Housing for a mower's wheel gears, open toward the wheel. Datum: the wheel shaft's axis on the chassis face; x along the gears, z toward the wheel, in mm.

- Chassis: 4.2 screws at (-2, ±49) and (92, ±35). The case passes through an opening that clears it by 0.8 mm all round; a 3 mm foam gasket, 4 wide, is squeezed to 2 between the flange and the opening's collar at z -2.
- Cover: meets the case at z 3, with 2.9 screws at (45, ±40) and a 3 mm foam gasket, 4 wide, squeezed to 2. Its spigot reaches 2 mm into the mouth of the case's room, with 0.1 mm to spare a side.
- Sealed bearing 28 × 8 at x 0, z -33 to -25, loaded with 320 N. The shaft is pressed into it once it is seated.
- Fixed 4 mm pins at x 39 and 70.2, from z -33, carrying up to 490 N with the cover.
- Gears, tip radius and z: 32.7 at x 0, -10 to 1; 26.2 at x 39, -22 to -14; 19.6 at x 70.2, -28 to -23.
- Motor: face at z -37, x 93.6; 13 mm pilot, M3 screws at y ±12.5.
- Grease inside; damp.
- 40,000 a year.

Gear centres must stay true under load and in grease, so the case is moulded in PA6-GF30. One core forms the room, the bearing's seat and both pin holes, and their distances do not depend on how the mould closes.

The outline tapers from a radius of 37 mm at the wheel shaft to 23 mm at the motor, close round the gears. Walls are 2.5 mm, which leaves 1.7 mm beside the largest gear. The floor is 3 mm thick and carries the motor on its outside.

The bearing's seat is 27.94 mm for a press fit. Under it a 20 mm hole lets a press anvil back the inner ring while the shaft goes in; the bearing's own seals keep the grease inside. The pins sit in 3.96 mm holes, in bosses that stop 0.2 mm short of the gears.

The 3 mm flange has a groove 1 mm deep, half the gasket's room, and lugs round the screws.

The model, in FreeCAD:

```python
"""Gear case. Through the hole under the bearing a press's anvil backs the inner ring and the shaft's end; the bearing's seals keep the grease in."""

import math
import FreeCAD as App
import Part
from FreeCAD import Vector

CLEAR = 4.8
SMALL_BOSS = 6.4
SMALL_PILOT = 2.3
DRAFT = 0.6
BEARING_D = 28
BEARING_W = 8
PLASTIC_SEAT = BEARING_D - 0.06
LEAD_IN = 0.5
PINION_TEETH = 14
GEAR_TEETH = 64
MODULES = (1.0, 0.8, 0.6)
GEAR_X = [sum(MODULES[:k]) * (PINION_TEETH + GEAR_TEETH) / 2 for k in range(4)]
GEAR_PIN = 4
CASE_R, CASE_FLOOR, CASE_FLANGE, CASE_BRIM = (37, 23), -34, 3, 6.5
DRIVE_BOLTS = [(x, s * y) for x, y in ((-2, 49), (92, 35)) for s in (-1, 1)]
CASE_SCREWS = [(45, -40), (45, 40)]
MOTOR_SCREWS = [(GEAR_X[3], s * 12.5) for s in (-1, 1)]
CASE_WALL, CASE_CORNER, ANVIL_HOLE = 2.5, 1, 20
FIRST_GEAR = (-28, -23, -14)
SECOND_GEAR = (-22, -14, CASE_FLANGE - 0.2)
SEAL_GAP = 2


def case_outline(grow=0.0, z=0.0):
    """The gear case from the side: round at the wheel shaft and at the motor."""
    (r0, r1), length = (r + grow for r in CASE_R), GEAR_X[3]
    lean = math.asin((r0 - r1) / length)
    y0, y1 = math.tan(math.pi / 4 + lean / 2), math.tan(math.pi / 4 - lean / 2)
    tilt = math.degrees(lean)
    corners = [
        (-1, -y0, r0 - 1, 180, 270 + tilt),
        (length + 1, -y1, r1 - 1, 270 + tilt, 360),
        (length + 1, y1, r1 - 1, 0, 90 - tilt),
        (-1, y0, r0 - 1, 90 - tilt, 180),
    ]
    arcs = [Part.makeCircle(r, Vector(x, y, z), Vector(0, 0, 1), start, end) for x, y, r, start, end in corners]
    edges = []
    for arc, following in zip(arcs, arcs[1:] + arcs[:1]):
        edges += [arc, Part.makeLine(arc.valueAt(arc.LastParameter), following.valueAt(following.FirstParameter))]
    return Part.Wire(edges)


def slab(grow, z0, z1, draft=0.0):
    """The case's outline of true size at z0, extruded to z1 and narrowing by draft."""
    lean = abs(z1 - z0) * math.tan(math.radians(draft))
    if not draft:
        return Part.Face(case_outline(grow, z0)).extrude(Vector(0, 0, z1 - z0))
    return Part.makeLoft([case_outline(grow, z0), case_outline(grow - lean, z1)], True, True)


def post(x, y, z0, z1, d, draft=0.0):
    """A round post or hole of diameter d at z0, running to z1 and narrowing by draft."""
    base, axis, length = Vector(x, y, z0), Vector(0, 0, z1 - z0), abs(z1 - z0)
    if not draft:
        return Part.makeCylinder(d / 2, length, base, axis)
    return Part.makeCone(d / 2, d / 2 - length * math.tan(math.radians(draft)), length, base, axis)


def pilot(x, y, mouth, floor, d):
    """A cored hole for a thread-forming screw."""
    return post(x, y, mouth, floor, d + 0.1, DRAFT)


def seat_hole(x, y, mouth, floor, d):
    """A seat with a lead-in at its mouth."""
    lead_in = post(x, y, mouth, mouth + math.copysign(LEAD_IN, floor - mouth), d + 2 * LEAD_IN, 45)
    return post(x, y, mouth, floor, d).fuse(lead_in)


def face_at(shape, z):
    """The level face at the height z."""
    return next(f for f in shape.Faces if abs(f.CenterOfMass.z - z) < 0.01)


def rounded(solid, z, radius):
    """A solid whose edges at the height z are rounded."""
    return solid.makeFillet(radius, [e for e in solid.Edges if abs(e.CenterOfMass.z - z) < 0.01])


def gasket_groove():
    """Half in the case and half in its cover."""
    z0, z1 = CASE_FLANGE - SEAL_GAP / 2, CASE_FLANGE + SEAL_GAP / 2
    return slab(4.8, z0, z1).cut(slab(0.2, z0, z1))


def drive_flange(z0):
    return slab(CASE_BRIM, z0, z0 + CASE_FLANGE).fuse([post(x, y, z0, z0 + CASE_FLANGE, 16) for x, y in DRIVE_BOLTS + CASE_SCREWS])


floor, seat = CASE_FLOOR, CASE_FLOOR + 1
part = drive_flange(0).fuse(rounded(slab(0, 0, floor - 3, DRAFT), floor - 3, CASE_CORNER + CASE_WALL)).removeSplitter()
part = part.cut(slab(-CASE_WALL, CASE_FLANGE, floor, DRAFT))
part = part.fuse([
    post(0, 0, seat + BEARING_W, floor, BEARING_D + 6, -1),
    post(GEAR_X[1], 0, SECOND_GEAR[0] - 0.2, floor, 9, -1),
    post(GEAR_X[2], 0, FIRST_GEAR[0] - 0.2, floor, 9, -1),
]).removeSplitter()

# the inside corners: around the case under its flange, and all around the floor
underside = face_at(part, 0)
rim = underside.OuterWire.Edges
corners = [e for e in underside.Edges if not any(e.isSame(r) for r in rim)]
part = part.makeFillet(CASE_CORNER, corners + face_at(part, floor).Edges)

part = part.fuse([post(x, y, -5, 0, SMALL_BOSS, -1) for x, y in CASE_SCREWS]).removeSplitter()
part = part.cut([
    seat_hole(0, 0, seat + BEARING_W, seat, PLASTIC_SEAT),
    post(0, 0, floor - 3, seat, ANVIL_HOLE),
    *(post(x, 0, seat, 0, GEAR_PIN - 0.04) for x in GEAR_X[1:3]),
])

# the motor's pilot and its two screws
holes = [post(GEAR_X[3], 0, floor - 4, CASE_FLANGE + 1, 13.1)]
holes += [post(x, y, floor - 4, CASE_FLANGE + 1, 3.4) for x, y in MOTOR_SCREWS]
holes += [post(x, y, floor - 4, CASE_FLANGE + 1, CLEAR) for x, y in DRIVE_BOLTS]
part = part.cut(holes)
part = part.cut([gasket_groove(), *(pilot(x, y, CASE_FLANGE, -5, SMALL_PILOT) for x, y in CASE_SCREWS)])

result = part.removeSplitter()
Part.show(result)
```
